A charger's circuit board plugs into five supply contacts as its housing is pushed onto the wall. This blade carries the protective earth.

Datum: the board's underside; depths are measured toward the wall.

- Board: 1.6 mm thick, with a plated slot 2.3 mm wide and 7.1 mm long. The blade is soldered into it and must not push through when plugged in.
- Spring contact: made for a 2 mm blade; jaws 12 mm wide, throat 19 mm deep, its floor 44 mm deep.
- On the way the blade passes a slot of 3 x 10 mm in the housing, 7.5 to 10 mm deep.
- The live blades end 24 mm deep. Earth must make at least 5 mm before them and break after them.
- It must carry fault current up to 3 kA until a 40 A breaker clears; the wire behind it is 6 mm².
- 40,000 a year.

The order of contact sets the length. The live blades end at 24 mm, so this one is 30 mm long and touches 6 mm earlier. It then stands 11 mm past the contact's throat, with 14 mm still free below it.

It is a flat blank of pure copper, stamped and silvered. Nothing here has to spring, so conductivity decides the material. The contact asks for 2 mm of thickness, and 9 mm of width passes the 10 mm housing slot with 0.5 mm a side.

The tang is 4.8 mm wide, which makes 9.6 mm² at the narrowest place, still more than the 6 mm² wire. It is 4 mm long, so 2.4 mm stands above the board for the solder. The shoulders beside it are 9 mm across, wider than the 7.1 mm slot, so plugging in can't push the blade through. To seat flat, their two outer corners and the two at the tang's root are rounded by only 0.5 mm: the flat clears the slot's round ends and reaches 8 mm across. A 1 mm rounding would leave each shoulder only 0.1 mm of flat, which would end 7 mm across, and at the tang's root it would foul the slot's ends and hold the blade about 0.1 mm off the board.

The tip narrows to 5 mm over its last 3 mm, and all other corners of the outline are rounded by 1 mm, to find the slots.

The model, in CadQuery:

```python
"""Earth contact blade."""

import cadquery as cq

BLADE_W, BLADE_T, BLADE_L, EARTH_LEAD, TANG_W, TANG_L, BLADE_R = 9, 2, 24, 6, 4.8, 4, 1
SHOULDER_R = 0.5  # lets the shoulders seat flat beside the board's slot


def blade_outline(length):
    half = [(BLADE_W / 2 - 2, -length), (BLADE_W / 2, 3 - length), (BLADE_W / 2, 0), (TANG_W / 2, 0), (TANG_W / 2, TANG_L)]
    return half + [(-x, y) for x, y in half[::-1]]


length = BLADE_L + EARTH_LEAD
shoulders = cq.selectors.BoxSelector((-BLADE_W, -0.1, -0.1), (BLADE_W, 0.1, 0.1))  # their outer corners and the tang's root

blade = (
    cq.Workplane("XY")
    .workplane(offset=-BLADE_T / 2)
    .polyline(blade_outline(length))
    .close()
    .extrude(BLADE_T)
    .edges(cq.selectors.StringSyntaxSelector("|Z") - shoulders)
    .fillet(BLADE_R)
    .edges(shoulders)
    .fillet(SHOULDER_R)
)

result = blade
```
